- Function: one at the foot and one at the head of a lantern's door hold the short edges of its pane; the lower one carries the pane's 3.5 N.
- Datum: midway between two 3.1 mm holes, 46 mm apart, in the door rail; z toward the pane, y back from the rail's rear face.
- Rail: flat from z -4.5, where its fold begins, to z 7, its visible edge. Nothing may show past that edge.
- Pane: 3 mm thick, against the rail. Its edge is at z 4.5 at the foot and z 5 at the head. It may come 1.6 mm too tall.
- At the foot the pane stands on a soft block, 25 x 3 x 1.5 mm.
- Rivet heads behind the rail are 5.3 mm across.
- The pane is fitted from behind and must be replaceable.
- 800 a year, outdoors.

One shape serves head and foot: a riveted foot plate, a ledge and two fingers, in 0.76 mm soft copper, laser-cut with one fold.

The ledge lies at z 3. With the 1.5 mm block on it the pane's edge comes to z 4.5, 1.9 mm clear of the rivet heads. At the head the same ledge leaves 2 mm over the glass, enough for a pane 1.6 mm too tall.

The middle of the ledge is 25 mm wide, like the block, and 4.5 mm deep, so it reaches past the back of the glass. Beside it stand two fingers, 4 mm wide, which are bent up behind the pane by hand and can be opened again. They end at z 7, level with the rail's edge.

The foot plate is 60 mm long and stops just short of the rail's fold. The holes stand only 3 mm from its upper edge, a thin margin accepted for this light load.

The part in OpenSCAD (millimetres):

```openscad
/* Glass retainer. A foot on two rivets, a ledge on z = 0 (z 3 from the brief's datum), and two fingers that are bent up behind the door pane. */

$fn = 96;
eps = 0.01;

T = 0.76;
HEIGHT = 403;
RIM = 11.5;
GAP = 0.8;
RIVET_HOLE = 3.1;
MID = HEIGHT / 2;
RAIL_FACE = 13;
RAIL_RIVET_IN = 6;
RAIL_RIVET_PITCH = 46;
DOOR_Z = MID - RIM - GAP;
RAIL_Z = DOOR_Z - RAIL_RIVET_IN;
GLASS = 3;
DOOR_LAP = 2.5;
// the fingers over the glass are narrower than their roots, so that a thumb folds them at the step
FINGER_W = 4;
TAB_STEP = 2.2;
RETAINER_L = 60;
RETAINER_FOOT = 7.3;
TONGUE_W = 36;
LEDGE_W = 25;
LEDGE_DEPTH = 4.5;
BLOCK_H = 1.5;  // a setting block keeps the door pane clear of the rivets
LEDGE_Z = DOOR_Z - RAIL_FACE + DOOR_LAP + BLOCK_H;

high = BLOCK_H + DOOR_LAP;

// Points of a quarter arc about c, from angle a to angle b.
function arc(c, r, a, b) =
    let (n = $fn / 4)
    [for (i = [0 : n]) let (t = a + (b - a) * i / n) c + r * [cos(t), sin(t)]];

// Section of the bent strip; the inside radius is one thickness.
module section() {
    lower = [2 * T, -2 * T];
    upper = [GLASS - T, T];
    polygon(concat(
        [[0, -RETAINER_FOOT]],
        arc(lower, 2 * T, 180, 90),
        arc(upper, T, 270, 360),
        [[GLASS, high], [GLASS + T, high]],
        arc(upper, 2 * T, 360, 270),
        arc(lower, T, 90, 180),
        [[T, -RETAINER_FOOT]]
    ));
}

module tongue() {
    rotate([90, 0, 90])
        linear_extrude(TONGUE_W, center = true)
            section();
}

module between_fingers() {
    width = TONGUE_W - 2 * FINGER_W;
    translate([-width / 2, TAB_STEP, -1.5 * high])
        cube([width, 3 * high, 3 * high]);
}

module ledge() {
    translate([-LEDGE_W / 2, TAB_STEP - eps, -T])
        cube([LEDGE_W, LEDGE_DEPTH - TAB_STEP + eps, T]);
}

module bend_relief() {
    width = TONGUE_W + 2;
    translate([-width / 2, -eps, -3 * T])
        cube([width, T + 2 * eps, 3 * T + eps]);
}

module foot() {
    difference() {
        translate([-RETAINER_L / 2, 0, -RETAINER_FOOT])
            cube([RETAINER_L, T, RETAINER_FOOT]);
        bend_relief();
        for (s = [-1, 1])
            translate([s * RAIL_RIVET_PITCH / 2, -eps, LEDGE_Z - RAIL_Z])
                rotate([-90, 0, 0])
                    cylinder(d = RIVET_HOLE, h = T + 2 * eps);
    }
}

union() {
    difference() {
        tongue();
        between_fingers();
    }
    foot();
    ledge();
}
```
